- Flexible body of a small vacuum suction cup. It joins a hard contact insert to the gripper's adapter, carries the air, and lets the insert retreat at least 1.5 mm and tilt 8°.
- Datum: the adapter end, z = 0, on the axis.
- Adapter: shank Ø3.8 from z = 0 to 3.5; head Ø4.9 to z = 5.5.
- Insert: back at z = 10.5, face at 13.5, bore Ø2.8. Rear flange Ø5.6 and front rim Ø7.5, each with a 0.5 mm edge. Between them is a V-groove with cones at 40° (rear) and 28° (front) to the face, root radius 0.7.
- Only the insert may touch the workpiece, which is up to 180 °C.
- Load 0.4 N along the axis, with 60 kPa vacuum inside. Air must return to every space on release.
- Room: Ø12.
- 20,000 a year.

The body must seal at both ends and fold in between, at 180 °C. That points to silicone, moulded in one piece and stretched off its core.

The throat is Ø3.3, 0.5 under the shank. The shank stretches it by 15%, enough to seal, and a Ø4.9 pocket traps the head. At 0.4 N the neck needs no clamp.

One fold, Ø9 with a 0.6 mm wall, gives slide and tilt. Behind it the neck draws in to about Ø5.9. The back cone then runs about 1.2 mm outward to the fold's band, where a straight neck would leave 0.6 mm.

A flat roof at z = 8.7 stops the insert after 1.8 mm. Three vents across it, 0.8 wide and 0.5 deep, let air back into the fold.

Waist and lip are 0.3 under the insert's radius, to grip and seal. The lip ends at z = 13, 0.5 behind the face.

The part in OpenSCAD (millimetres):

```openscad
/* Pad 6. */

$fn = 96;
eps = 0.01;

// insert
face_d = 7.5;
height = 3;
rear_d = 5.6;
front_angle = 28;
rear_angle = 40;
root_radius = 0.7;
RIM = 0.5;
REAR_EDGE = 0.5;  // thickness of the rear flange's edge

// neck
outer_d = 7;
shank_d = 3.8;
head_d = 4.9;
throat_length = 3.5;
pocket_length = 2;
air_d = 2.5;
THROAT_GRIP = 0.5;  // the throat is this much under the spigot's shank: 11 to 14% of its wall
ENTRY_CHAMFER = 0.5;  // leads the spigot's head in
POCKET_RADIUS = 0.5;
NECK_END_RADIUS = 0.4;  // of a bare neck

// pad
length = 13.5;
shoulder_z = 7.7;
pinch = 0.8;
blend = 0.8;
roof_z = 8.7;
fold_z = 9.9;
fold_d = 9;
band = 1;
rise = 0.4;
wall = 0.6;
lip_d = 8;
LIP_EDGE = 0.6;
LIP_RADIUS = 0.4;
ROOF_RADIUS = 0.5;  // between roof and back cone
PINCH_RUN = 1;  // length over which a pinched neck draws in
WAIST_GRIP = 0.3;  // lip and waist are moulded this much under the insert's radius, to grip and seal
WAIST_RELIEF = 0.3;  // the waist is rounder than the groove's root, so that it bears on both cones
VENTS = 3;
VENT_WIDTH = 0.8;
VENT_DEPTH = 0.5;
VENT_RUN_OUT = 0.4;  // over this length the floor rises to the surface

// Where two lines meet, each given by a point (r, z) and its angle from the r axis.
function crossing(a, a_angle, b, b_angle) =
    let (
        slope_a = tan(a_angle),
        slope_b = tan(b_angle),
        r = (b[1] - a[1] + slope_a * a[0] - slope_b * b[0]) / (slope_a - slope_b)
    )
    [r, a[1] + slope_a * (r - a[0])];

// A point of the parallel that lies this far to the left of a line through point at angle.
function offset_point(point, angle, distance) = point + distance * [-sin(angle), cos(angle)];

// Angle of the line toward point that touches a circle: on its right for a positive radius, else on its left.
function tangent_angle(point, centre, radius) =
    let (d = point - centre)
    atan2(d[1], d[0]) + asin(radius / norm(d));

// Points of the arc that rounds a corner between its neighbours.
function corner_arc(before, corner, after, radius) =
    let (
        u = (before - corner) / norm(before - corner),
        v = (after - corner) / norm(after - corner),
        half = acos(u * v) / 2,
        centre = corner + (u + v) / norm(u + v) * radius / sin(half),
        start = corner + u * radius / tan(half) - centre,
        start_angle = atan2(start[1], start[0]),
        turn = 180 - 2 * half,
        side = u[0] * v[1] - u[1] * v[0] < 0 ? 1 : -1,
        steps = max(2, ceil(turn / 360 * $fn))
    )
    [for (i = [0:steps])
        let (angle = start_angle + side * turn * i / steps)
        centre + radius * [cos(angle), sin(angle)]];

// A half section, from corners given as (r, z, corner radius).
module half_section(outline) {
    n = len(outline);
    xy = [for (corner = outline) [corner[0], corner[1]]];
    polygon([for (i = [0:n - 1])
        each outline[i][2] > 0
            ? corner_arc(xy[(i + n - 1) % n], xy[i], xy[(i + 1) % n], outline[i][2])
            : [xy[i]]]);
}

// Where the back of the insert lies in its pad.
seat_z = length - height;

rear = [rear_d / 2 - WAIST_GRIP, seat_z + REAR_EDGE];
lip = [face_d / 2 - WAIST_GRIP, seat_z + height - RIM];
waist_in = root_radius + WAIST_RELIEF;
waist_out = waist_in - wall;
waist = crossing(
    offset_point(rear, -rear_angle, waist_in), -rear_angle,
    offset_point(lip, front_angle, -waist_in), front_angle
);
neck_r = outer_d / 2;
shoulder = [neck_r - pinch, shoulder_z];
foot_r = fold_d / 2 - rise;
back_foot = [foot_r, fold_z - band / 2];
front_foot = [foot_r, fold_z + band / 2];
lip_edge = [lip_d / 2, lip[1] - LIP_EDGE];
back_cone_angle = tangent_angle(back_foot, shoulder, 0);
front_cone_angle = tangent_angle(front_foot, waist, waist_out);
lip_angle = tangent_angle(lip_edge, waist, -waist_out);
back_wall = offset_point(shoulder, back_cone_angle, wall);
front_wall = offset_point(front_foot, front_cone_angle, -wall);
roof_edge = crossing(back_wall, back_cone_angle, [0, roof_z], 0);

outside = [
    [0, 0, 0],
    [neck_r, 0, NECK_END_RADIUS],
    [neck_r, shoulder_z - PINCH_RUN, blend],
    [each shoulder, blend],
    [each back_foot, 0],
    [each front_foot, 0],
    [each crossing(front_foot, front_cone_angle, lip_edge, lip_angle), waist_out],
    [each lip_edge, LIP_RADIUS],
    [lip_edge[0], lip[1], 0],
    [0, lip[1], 0],
];

chamber = [
    [0, roof_z, 0],
    [each roof_edge, ROOF_RADIUS],
    [each crossing(back_wall, back_cone_angle, front_wall, front_cone_angle), wall / 2],
    [each crossing(front_wall, front_cone_angle, lip, front_angle), waist_in],
    [each lip, 0],
    [lip[0], lip[1] + eps, 0],
    [0, lip[1] + eps, 0],
];

throat_r = (shank_d - THROAT_GRIP) / 2;
pocket_end = throat_length + pocket_length;
socket = [  // entry, throat and the pocket that traps the spigot's head
    [0, -eps, 0],
    [throat_r + ENTRY_CHAMFER, -eps, 0],
    [throat_r + ENTRY_CHAMFER, 0, 0],
    [throat_r, ENTRY_CHAMFER, 0],
    [throat_r, throat_length, 0],
    [head_d / 2, throat_length, POCKET_RADIUS],
    [head_d / 2, pocket_end, POCKET_RADIUS],
    [0, pocket_end, 0],
];

// Cutter for a vent: across the roof, and out at the roof's edge.
module vent() {
    roof_r = roof_edge[0];
    rotate([90, 0, 0])
        linear_extrude(VENT_WIDTH, center = true)
            polygon([
                [0, roof_z - VENT_DEPTH],
                [roof_r - VENT_RUN_OUT, roof_z - VENT_DEPTH],
                [roof_r, roof_z],
                [roof_r, roof_z + VENT_DEPTH],
                [0, roof_z + VENT_DEPTH],
            ]);
}

difference() {
    rotate_extrude()
        difference() {
            union() {
                half_section(outside);
                // band on the crest
                translate([fold_d / 2 - band / 2, fold_z])
                    circle(d = band);
            }
            half_section(chamber);
            half_section(socket);
            translate([-eps, -eps])
                square([air_d / 2 + eps, length + 2 * eps]);
        }
    // vents
    for (i = [0:VENTS - 1])
        rotate([0, 0, i * 360 / VENTS])
            vent();
}
```
